A pipette's detachable head hangs from this part and swivels on it. Take the handle's lower face as datum. A collar screwed to the handle leaves a gap of 2.1 mm under that face, 0.5 mm of it filled by a washer 14.2 mm inside and 18 mm outside; the collar's opening is 14.4 mm and its thread leaves 18.4 mm clear. Above the datum the handle has a bore of 13.1 to 13.25 mm, and a slider 10.2 mm across must be stopped 5.4 mm up, with up to 70 N. A 4.5 mm pushrod runs through the middle. The head's top plate bears on the lower end, 10.1 mm below the datum, with holes 4.7 mm either side of the axis for 2.2 mm tapping screws, which reach 6.5 mm into the part, and the housing, its top 5.1 mm below the datum, closes round it with a 13.95 mm hole. It carries 50 N of pull and 60 N of push, and is autoclaved at 121 °C. 12,000 a year.

Steam rules out most cheap plastics, so I mould the neck in PP-GF30. Apart from six holes in its foot, it is a plain solid of revolution.

The flange is 1.6 mm thick, which with the washer fills the collar's gap, and 18.2 mm across, so it just passes the collar's thread. Above it a spigot of 13 mm, narrowing slightly, centres the head in the handle with about 0.25 mm of play. Its end face stops the slider 5.4 mm up. The spigot is hollow, 9 mm wide inside, to keep its wall near 2 mm.

Below the flange the body narrows from 14 mm to 13.8 mm at the foot; at the housing's top it is 13.93 mm across, so the 13.95 mm hole just closes round it. Its bore is 5.1 mm, which the pushrod passes with 0.3 mm of room all round. That would be a thick lump, so six holes, 7.2 mm deep, stand round the bore and leave about 1.1 to 1.4 mm of wall toward the bore and the outside. Two of them take the tapping screws of the head's plate; the other four only core it out. Between neighbouring holes nearly 3 mm stays solid; it cools slowest there and may sink a little.

CAD program (build123d, mm):

```python
"""Neck. Heights count up from the ends of the pipette's tips; the handle's lower face is at BASE_Z, 140.6.
The collar clamps its flange. Two of the six holes in its foot take the screws of the yoke, the head's top plate; the others core it out"""

import math
from build123d import *

DRAFT = 0.6
LEAN = math.tan(math.radians(DRAFT))
UP = (0, 0, 1)
PILOT = 1.8
SPARE = 0.5
CROSSBAR_Z = 119
CROSSBAR_H = 8
YOKE_Z = CROSSBAR_Z + CROSSBAR_H + SPARE
YOKE_T = 3
NECK_D, NECK_Z, NECK_SCREW_Y, PUSHROD_D = 14, YOKE_Z + YOKE_T, 4.7, 4.5
COLLAR_TOP = 146
LIP_Z = 138.5
WASHER_T = 0.5
BASE_Z = 140.6
PILOT_D = 13


def revolved(*outline):
    """A solid of revolution about z, from (radius, height) corners."""
    return Solid.revolve(Face(Wire.make_polygon([(r, 0, z) for r, z in outline])), 360, Axis.Z)


def post(d, length, at, way=UP):
    """A boss or a core pin with draft, d across at its root."""
    return Solid.make_cone(d / 2, d / 2 - LEAN * length, length, Plane(at, z_dir=way))


r, bore, flange = NECK_D / 2, PUSHROD_D / 2 + 0.3, LIP_Z + WASHER_T
with BuildPart() as neck:
    add(revolved((bore + 0.1, NECK_Z), (r - 0.09, NECK_Z), (r, flange), (9.1, flange), (9.1, BASE_Z), (PILOT_D / 2, BASE_Z), (PILOT_D / 2 - 0.06, COLLAR_TOP),
                 (4.6, COLLAR_TOP), (4.5, flange + 0.5), (bore, flange + 0.5)))
    with PolarLocations(NECK_SCREW_Y, 6, 90):
        add(post(PILOT + 0.05, 7.2, (0, 0, NECK_Z)), mode=Mode.SUBTRACT)

result = neck.part
```
